- The dark front of a patrol robot's head. A display shines through it, and a camera looks out.
- Positions are from the middle of the face.
- The head's shell forms an opening 276 mm wide and 172 mm high inside, an ellipse with slightly filled-out corners.
- Behind: a display, 165 × 100 mm, centred 12 mm down and touching the back; a camera 50 mm up.
- Four microphones, 69 mm down, at 15 and 45 mm either side. They need open air in front.
- A supporting frame backs the outer 5 mm and two upright bars beside the display.
- A hand may push on it with 90 N; a harder push would tip the robot. It must not splinter among people.
- 100 a year.

Nothing here needs a curve: display and camera want a flat pane close in front of them. A flat pane can be laser cut, which needs no tool and leaves a clean edge on acrylic.

Tinted acrylic hides the parts behind while the display shines through. It doesn't splinter as glass does, and at 3 mm thick the pane weighs only about 140 g, which matters at the front of a nodding head.

The outline follows the shell's opening with 1 mm of gap all round, 274 × 170 mm in all. The gap takes up the tolerance of the formed shells, so the edge never has to be fitted by hand. Four 3 mm holes, 30 mm apart, let sound through to the microphones. They lie at least 11 mm from the edge, clear of the bonded border.

There are no screw holes: they would show, and acrylic cracks from them. The pane is bonded to its frame, which with the display also backs it against a push.

CAD program (CadQuery, mm):

```python
"""Face glass. The origin lies 66 mm below the middle of the face; y points up."""

import math
import cadquery as cq

HEAD_T = 3
HEAD_MID = 66
HEAD_BACK = -192
FACE_Y = 187
FACE_T = 3
HEAD_ROWS = [(HEAD_BACK, 177, 129, 2.35), (30, 174, 125, 2.35), (100, 164, 114, 2.35), (145, 154, 103, 2.3), (FACE_Y, 141, 89, 2.3),
             (210, 133, 80, 2.3)]
MICROPHONE_Z = -3
MICROPHONE_X = (-45, -15, 15, 45)
FACE_GAP = 1


def outline(half, height, n, mid, slope):
    """The outline: half the width at height mid, and the height above and below it. n: fullness. Both halves lean in by slope."""
    wire = cq.Workplane("XY")
    for high in (height, -height):
        lean = min(slope * abs(high), 0.6 * half)
        turns = [k * math.pi / 400 for k in range(401)]
        rise = [abs(math.sin(t)) ** (2 / n) if 0 < k < 400 else 0 for k, t in enumerate(turns)]
        fine = [((half - lean * r) * math.copysign(abs(math.cos(t)) ** (2 / n), math.cos(t)), mid + high * r) for t, r in zip(turns, rise)]
        run = [0]
        for a, b in zip(fine, fine[1:]):
            run.append(run[-1] + math.dist(a, b))
        steps = [run[-1] * k / 12 for k in range(1, 12)]
        spots = [(max(i for i, r in enumerate(run) if r <= s), s) for s in steps]
        between = [tuple(u + (v - u) * (s - run[i]) / (run[i + 1] - run[i]) for u, v in zip(fine[i], fine[i + 1])) for i, s in spots]
        ways = [cq.Vector(-lean, way * high, 0).normalized() * (run[-1] / 12) for way in (1, -1)]
        wire = wire.spline([fine[0], *between, fine[-1]], tangents=ways, parameters=list(range(13)), scale=False)
    return wire.wire()


def face_edge(inset):
    _, a, c, n = next(row for row in HEAD_ROWS if row[0] == FACE_Y)
    a, c = (size - HEAD_T - FACE_GAP - inset for size in (a, c))
    return outline(a, c, n, HEAD_MID, math.tan(math.radians(1.5)))


t = FACE_T

result = (
    face_edge(0)
    .pushPoints([(x, MICROPHONE_Z) for x in MICROPHONE_X])
    .circle(1.5)
    .extrude(t)
)
```
